Inside a truck's gear case an upright bevel-pinion shaft runs in two tapered roller bearings 30205, mounted back to back. A part is needed between their inner rings, so that tightening the shaft nut gives a set preload and no more.

- Shaft diameter 25 mm.
- With the lower inner ring's upper face as zero, the upper ring's lower face must come to rest at 33.25 mm by the bearings' nominal widths, and in each gear case where its own pair has the set preload. The outer rings are held apart separately, by 30.75 mm.
- A fixed sleeve with a 45 mm bore surrounds the space, and the outer rings narrow to 41 mm. Against the inner rings, the bearings' cages leave room for a shoulder of 31 mm at most.
- The part turns with the shaft, in gear oil.
- It carries the nut's clamping force. The pinion's thrust passes from the inner rings straight into the outer ones.
- 400 pieces a year.

The length is the whole function: 33.25 mm between square, parallel faces. A sleeve that is too short overloads the bearings when the nut is tightened, and one that is too long leaves them loose.

A fixed length would suit only bearings of exactly nominal width. In the normal class each bearing may be 0.2 mm wider overall and its inner ring 0.12 mm narrower, so the gap lies between 33.25 and 33.89 mm, and a 33.25 mm sleeve can be 0.64 mm too short. So it is turned 34 mm long, and one face is ground at assembly to the gap measured on its own pair of bearings, less the set preload. The program draws it as ground for a pair of nominal width, 33.25 mm long.

It is turned from C45 tube, which leaves little to bore out. The bore is 25.2 mm, so it slips over the 25 mm shaft without locating on it. It can therefore lie 0.1 mm off centre. The outside is 30.5 mm, so even then it reaches no further than a centred shoulder of 30.7 mm, and 0.3 mm is left for the turning tolerance. A 32 mm sleeve would still be well clear of the outer rings at 41 mm, but is 1 mm more than the cages allow, so they could rub on it.

Both ends have 0.5 mm chamfers. Grinding takes about 0.1 to 0.75 mm off one end and can take its chamfers with it, so they must be cut again, and the burr removed, before the sleeve goes in. The remaining end faces run from 26.2 to 29.5 mm, about 144 mm², so every 10 kN of clamping force presses on them with only 69 MPa. It works in oil and needs no coating, which would only disturb the length.

CAD program (FreeCAD, mm):

```python
"""Pinion spacer. Its length sets the preload of the pinion's bearings.

It is turned 34 long and ground at assembly to its own pair of bearings; here it is drawn as ground for a pair of nominal width.

z counts up from the ground under the truck; the lower inner ring's upper face lies at z = 201.
"""

import FreeCAD as App
import Part
from FreeCAD import Vector

LEAD = 0.5  # lead-in chamfer
PAN_FLOOR = 246
PINION_D, PINION_T, PINION_B, PINION_C, PINION_SEAT_Z = 25, 16.25, 15, 13, 186  # taper roller bearings 30205, back to back: bore, width, cone, cup
GEAR_HUB_Z = PAN_FLOOR + PINION_T - PINION_C


def tube(bore, outside, z0, z1, edge=LEAD):
    base = Vector(0, 0, z0)
    body = Part.makeCylinder(outside / 2, z1 - z0, base).cut(Part.makeCylinder(bore / 2, z1 - z0, base))
    rims = [e for e in body.Edges if isinstance(e.Curve, Part.Circle)]
    return body.makeChamfer(edge, rims)


sleeve = tube(PINION_D + 0.2, 30.5, PINION_SEAT_Z + PINION_B, GEAR_HUB_Z - PINION_B)  # the bearings' cages allow 31 outside, off centre too

result = sleeve
Part.show(result)
```
